A tripod leg has an outer tube 29 mm across and an inner one of 24 mm that slides in it. This part sits on the outer tube's end and locks the inner one. Datum: the outer tube's end, on its axis.

- Stay fixed on the outer tube.
- Let the inner tube slide when open. Hold 100 N along it when locked, with at least twofold reserve after years of use.
- A hand lever works an M4 bolt that crosses 25 mm from the axis and 11 mm beyond the datum, towards the foot. Lever and bolt head bear on two flat faces, each 5.7 mm from the mid-plane, and draw them together by 1 mm.
- Stop a 26.7 mm guide bush on the inner tube at the datum, so the tube can't fall out.
- Outdoors, -10 to 35 °C, dew.
- 9,000 a year.

The part must bend 1 mm at every locking and still grip, so I mould it in glass-filled nylon: stiff enough to clamp, and springy enough to open again.

Two bores meet at the datum, 29.04 mm for the outer tube and 24.1 mm for the inner. The step between them seats the outer tube and stops the bush. One lengthwise slit, 3.2 mm at its narrowest, makes both bores into clamps. A cross slit just above the datum separates them, so the lever doesn't loosen the fixed end, which has its own M4 screw hole 15 mm up.

The lugs bend at their roots, which are rounded 3 mm. The wall is 2.2 mm round the outer tube and 4.6 mm round the inner.

Moulded bores need draft and would grip on one edge only. Nylon also swells as it takes up moisture. The collar is therefore conditioned first, then bored parallel.

The model, in CadQuery:

```python
"""Lower collar."""

import cadquery as cq

MIDDLE_D = 29
LOWER_D = 24
COLLAR_UP, COLLAR_DOWN, COLLAR_WALL, COLLAR_PLAY, SLIT = 23, 25, 2.2, (0.04, 0.1), 3.2  # play on the outer and the inner tube
LUG_X, LUG_Y, LUG_ROUND, FIX_Z, LEVER_Z = 25, 5.7, 3, 15, -11

outer = MIDDLE_D
inner = LOWER_D

# The draw bolt is set snug with the lever open. The cam then closes the lugs by 1:
# 0.45 takes up the play and the rest squeezes the tube. The collar is drawn unbent
piece = (
    cq.Workplane("XY", origin=(0, 0, -COLLAR_DOWN))
    .circle(outer / 2 + COLLAR_WALL)
    .extrude(COLLAR_DOWN + COLLAR_UP)
)

lug_outline = (
    cq.Sketch()
    .polygon([
        (10, 2 - COLLAR_DOWN),
        (LUG_X + 7, 5 - COLLAR_DOWN),
        (LUG_X + 7, COLLAR_UP - 1),
        (10, COLLAR_UP - 1),
        (10, 2 - COLLAR_DOWN),
    ])
    .vertices(">X")
    .fillet(3)
)
lug = cq.Workplane("XZ").placeSketch(lug_outline).extrude(LUG_Y, both=True, taper=2)
piece = piece.union(lug)
piece = piece.edges("|Z").edges("<X").fillet(LUG_ROUND)  # roots of the lugs

# Both bores and the slit; they meet at the end of the outer tube
outer_bore = cq.Workplane("XY").circle((outer + COLLAR_PLAY[0]) / 2).extrude(COLLAR_UP)
inner_bore = cq.Workplane("XY").circle((inner + COLLAR_PLAY[1]) / 2).extrude(-COLLAR_DOWN)
half, wide = SLIT / 2, SLIT / 2 + 0.25
slit = (
    cq.Workplane("YZ")
    .polyline([
        (-wide, COLLAR_UP), (-half, 0), (-wide, -COLLAR_DOWN),
        (wide, -COLLAR_DOWN), (half, 0), (wide, COLLAR_UP),
    ])
    .close()
    .extrude(LUG_X + 8)
)
piece = piece.cut(slit).cut(outer_bore).cut(inner_bore)

cross_slit = (
    cq.Workplane("YZ", origin=(8, 0, 0))
    .polyline([(0, 0.5), (25, 0.2), (25, 2.8), (0, 2.5), (-25, 2.8), (-25, 0.2)])
    .close()
    .extrude(LUG_X)
)
piece = piece.cut(cross_slit)  # parts the lever's clamp from the fixed one

bolt_holes = (
    cq.Workplane("XZ")
    .pushPoints([(LUG_X, z) for z in (FIX_Z, LEVER_Z)])
    .circle(4.2 / 2)
    .extrude(LUG_Y + 1, both=True)
)
result = piece.cut(bolt_holes)
```
